Inside a robot's outer arm, a small circuit board and a cable bundle need a common support.

Datum: the elbow axis and the chassis deck, x toward the rear. The deck has two M4 threads at x = 42, y = ±17. The board is 38 × 66 mm, centred at x = 34, with M3 holes on 30 × 58 mm; its underside should be 10 mm above the deck. The bundle is 12 mm thick and comes straight down at x = 52, y = 0. Hold it about 50 mm above the deck, so that the elbow's ±120° of twist stays above that point and never reaches the plugs.

The cover's inside is 64.9 mm from the axis at 58 mm height and wider below. Loads are only the cables' pull and twist. It is dry in there. We need 100 a year.

One piece of 2 mm DC01, laser cut with a single bend, serves both jobs. Zinc plating is enough in a dry housing.

The flat part is 44 × 72 mm, drawn round the four board holes. These are 4.2 mm, for pressed standoffs that start at the deck and lift the board 10 mm. The M4 heads under the board end 6 mm up, so 4 mm stays free for its solder side.

At the rear edge a finger 12 mm wide turns up to 58 mm. Its front face is at x = 58, where the 12 mm bundle just touches it, so a cable tie pulls the bundle against steel without shifting it. The top 4 mm widens to 16 mm and keeps the tie from slipping off. The finger's outermost corner is 60.5 mm from the axis, 4.4 mm inside the cover.

CAD program (build123d, mm):

```python
"""Board tray."""

import math
from build123d import *

CLEAR = {3: 3.4, 4: 4.5, 5: 5.5, 6: 6.6, 8: 9}  # ISO 273 medium


def both_sides(*spots):
    return [(x, side * y) for x, y in spots for side in (1, -1)]


STANDOFF_D = 4.2
TRAY_BOLTS, TRAY_T = both_sides((42, 17)), 2
FINGER_X = 58
FINGER = (12, 58)
FINGER_HEAD = (16, 4)
BOARD_X = 34
BOARD_HOLES = both_sides((-15, 29), (15, 29))


def lobed(*discs):
    """A plate's outline drawn taut round discs (x, y, r)."""
    tangents = []
    for x, y, r in discs:
        for u, v, s in discs:
            if (gap := math.dist((x, y), (u, v))) > abs(r - s):
                way = math.atan2(v - y, u - x) - math.acos((r - s) / gap)
                nx, ny = math.cos(way), math.sin(way)
                if all(a * nx + b * ny + t <= x * nx + y * ny + r + 1e-6 for a, b, t in discs):
                    tangents += [(way % math.tau, 0, (x + r * nx, y + r * ny)), (way % math.tau, 1, (u + s * nx, v + s * ny))]
    with BuildSketch() as sketch:
        if len(tangents) > 2:
            Polygon(*[point for *_, point in sorted(tangents)], align=None)
        for x, y, r in discs:
            with Locations((x, y)):
                Circle(r)
    return sketch.sketch


BOARD_POSTS = [(BOARD_X + x, y) for x, y in BOARD_HOLES]


def tray_plan():
    blank = lobed(*[(x, y, 7) for x, y in BOARD_POSTS])
    with BuildSketch() as plan:
        add(blank)
        for spots, d in ((TRAY_BOLTS, CLEAR[4]), (BOARD_POSTS, STANDOFF_D)):
            with Locations(*spots):
                Circle(d / 2, mode=Mode.SUBTRACT)
    return plan.sketch


(wide, high), bent = FINGER, 2 * TRAY_T
with BuildPart() as tray:
    extrude(tray_plan(), TRAY_T, dir=(0, 0, 1))
    with BuildSketch(Plane.XZ):
        with Locations((FINGER_X - TRAY_T, bent)):
            Circle(bent)
            Circle(TRAY_T, mode=Mode.SUBTRACT)
            Rectangle(bent, bent, align=(Align.MIN, Align.MAX), mode=Mode.INTERSECT)
    extrude(amount=wide / 2, both=True)
    with BuildSketch(Plane.YZ.offset(FINGER_X)):
        with Locations((0, high)):
            Rectangle(wide, high - bent, align=(Align.CENTER, Align.MAX))
            Rectangle(*FINGER_HEAD, align=(Align.CENTER, Align.MAX))
    extrude(amount=TRAY_T)

result = tray.part
```
